This housing carries a wheel's axle on the outside of a tracked robot's hull, in mud and spray; 240 a year are needed. All distances count outward from the hull wall's outer face. The 6 mm wall has a 36 mm hole on the axle's line and four 9 mm holes on a 74 mm circle, and can be reached with tools only from inside. The housing holds two 6005 bearings (25 x 47 x 12), 12 mm apart, and outside them a 30 x 42 x 7 shaft seal. The wheel's load acts at 70 mm: 550 N, or 1,650 N in a kerb drop. The hub begins at 48 mm, and from 38 mm outward the rim leaves 92 mm of diameter.

In a kerb drop the outer bearing carries 1,650 x 64 / 24 = 4.4 kN, within the 6005's static rating of about 6.5 kN, so the given spacing suffices.

Both bearings sit in one 46.98 mm bore that runs 36 mm deep from the hull side. Turned in one chucking with the seal's 42 mm seat, they line up without further work. The step between the two bores stops the outer bearing. The hull wall, whose hole is smaller than the bearing, closes the other end, so no cover or circlip is needed.

The body is 58 mm across and 44 mm long, 4 mm short of the hub. Its 92 mm flange is 10 mm thick and tapped M8, because screws can only come from inside; ten millimetres of thread is enough for M8 in aluminium. 6061 bar turns quickly, and a coat protects it from mud.

The model, in FreeCAD:

```python
"""Bearing block."""

import math
import FreeCAD as App
import Part
from FreeCAD import Vector

B6005 = (25, 47, 12)
LEAD = 0.5  # lead-in chamfer of seats and shaft ends
PRESS = 0.02  # interference of ground pins, gears and outer rings in reamed or bored seats
SPACER_L = 12
BLOCK_L, BLOCK_D, BLOCK_FLANGE_D, BLOCK_FLANGE_T, BLOCK_PCD = 44, 58, 92, 10, 74


def polar(r, angle):
    return r * math.cos(math.radians(angle)), r * math.sin(math.radians(angle))


def ring_of(count, pcd, start=0):
    return [polar(pcd / 2, start + 360 * k / count) for k in range(count)]


BLOCK_SCREWS = ring_of(4, BLOCK_PCD, 45)


def axle_block(flange_d):
    shoulder = 2 * B6005[2] + SPACER_L
    seat_r = (B6005[1] - PRESS) / 2
    flange_r, body_r, bore_r = flange_d / 2, BLOCK_D / 2, 42 / 2
    section = [
        (seat_r, LEAD),
        (seat_r + LEAD, 0),
        (flange_r - LEAD, 0),
        (flange_r, LEAD),
        (flange_r, BLOCK_FLANGE_T - LEAD),
        (flange_r - LEAD, BLOCK_FLANGE_T),
        (body_r, BLOCK_FLANGE_T),
        (body_r, BLOCK_L - LEAD),
        (body_r - LEAD, BLOCK_L),
        (bore_r + LEAD, BLOCK_L),
        (bore_r, BLOCK_L - LEAD),
        (bore_r, shoulder + LEAD),
        (bore_r + LEAD, shoulder),
        (seat_r, shoulder),
    ]
    points = [Vector(r, 0, z) for r, z in section]
    face = Part.Face(Part.makePolygon(points + points[:1]))
    return face.revolve(Vector(0, 0, 0), Vector(0, 0, 1), 360)


block = axle_block(BLOCK_FLANGE_D)
block = block.cut([Part.makeCylinder(8 / 2, BLOCK_FLANGE_T, Vector(x, y, 0)) for x, y in BLOCK_SCREWS])

result = block
Part.show(result)
```
